This part carries the cutting head on its vertical slide and sets the beam 78 mm in front of the slide's face. It also earths the head to the slide. Heights are from the nozzle's tip.

- Slide: 114 wide, with M6 threads 47 each side of centre at heights 77 and 184. Another bracket starts at 202.
- Head: flat back, 74 wide, 33 behind the beam, from height 126 upward. It has M6 threads 14 deep, 29 each side of centre, at 152 and 188. Below 126 the head's back lies 31 behind the beam. On one side a gas elbow at height 76 stands out to 51 from centre, in front of a lower slide screw. It is screwed in after the head is mounted, and comes out first.

The head is built on a bench with this part on it, then goes onto the slide, and comes off again, as one unit from the front. In the worst case the nozzle hits something while the Z drive presses down with 1030 N. Make 200 a year.

The gap to bridge is 78 - 33 = 45 mm. I mill the mount from 6061 plate in two set-ups and leave it bare, because an anodised seat would insulate the head from the slide. A solid block 74 wide and 45 deep fills the gap. It runs from height 60 to 200, so it covers both rows of slide screws.

Ears 12 mm thick widen it to 110 at the slide. Their screws sit 47 from centre, so the 10 mm heads clear the side of the head by 5 mm.

The head's own screws go in from behind, before the unit is mounted. They are sunk 27 mm, which hides the heads and leaves 18 mm of metal under them.

In a crash the moment is 1030 N x 78 mm = 80 N m. About the upper edge, 123 mm above the lower screws, that pulls each of those two with 80,000 / 123 / 2 = 330 N, which is little for M6.

CAD program (CadQuery, mm):

```python
"""Head mount."""

import cadquery as cq

CLEARANCE = {2.5: 2.9, 3: 3.4, 4: 4.5, 5: 5.5, 6: 6.6, 8: 9, 10: 11, 16: 18}
COUNTERBORE = {3: 6.5, 4: 8, 5: 10, 6: 11, 8: 15}


def pair(half, centre=0):
    return (centre - half, centre + half)


def grid(xs, zs):
    return [(x, z) for x in xs for z in zs]


BASE_TOP = 710
BED_T = 115
BED_PAD = 10
BED_Z = BASE_TOP + BED_PAD
BED_TOP = BED_Z + BED_T
BLOCK_H = 30
Y_BASE = 15
NOZZLE_AHEAD = 269
CARRIAGE_H = 100
SHOULDER = 66
BEAM_Z = BED_TOP + Y_BASE + BLOCK_H + CARRIAGE_H
SADDLE_FRONT = 120
Z_PLATE_T = 14
Z_DROP = 94
Z_RANGE = (-55, 45)
Z_UNDER = 10
SLIDE_Y = (28, 45, 57)
MOUNT_HOLES = grid(pair(47), (25, 132))
HEAD_Y = NOZZLE_AHEAD - SADDLE_FRONT - Z_PLATE_T
HEAD_W = 74
HEAD_BACK = -33
BODY_HOLES = grid(pair(29), (152, 188))
CLAMP_T = 20
SHEET_Z = BED_TOP + BLOCK_H + CLAMP_T
Z_UNIT_Z = BEAM_Z + SHOULDER + BLOCK_H - Z_DROP
HEAD_Z = SHEET_Z - Z_UNDER - Z_RANGE[0] - Z_UNIT_Z

back = SLIDE_Y[2] - HEAD_Y
plate = cq.Workplane("XY", origin=(0, back, 60)).box(
    110, 12, 140, centered=(True, False, False)
)
body = cq.Workplane("XY", origin=(0, back, 60)).box(
    HEAD_W, HEAD_BACK - back, 140, centered=(True, False, False)
)
mount = (
    plate.union(body)
    .copyWorkplane(cq.Workplane("XZ", origin=(0, back, 0)))
    .pushPoints([(x, z - HEAD_Z) for x, z in MOUNT_HOLES])
    .hole(CLEARANCE[6], 12)
)
mount = (
    mount.copyWorkplane(cq.Workplane("XZ", origin=(0, back, 0)))
    .pushPoints(BODY_HOLES)
    .cboreHole(CLEARANCE[6], COUNTERBORE[6], HEAD_BACK - back - 18)
)

result = mount
```
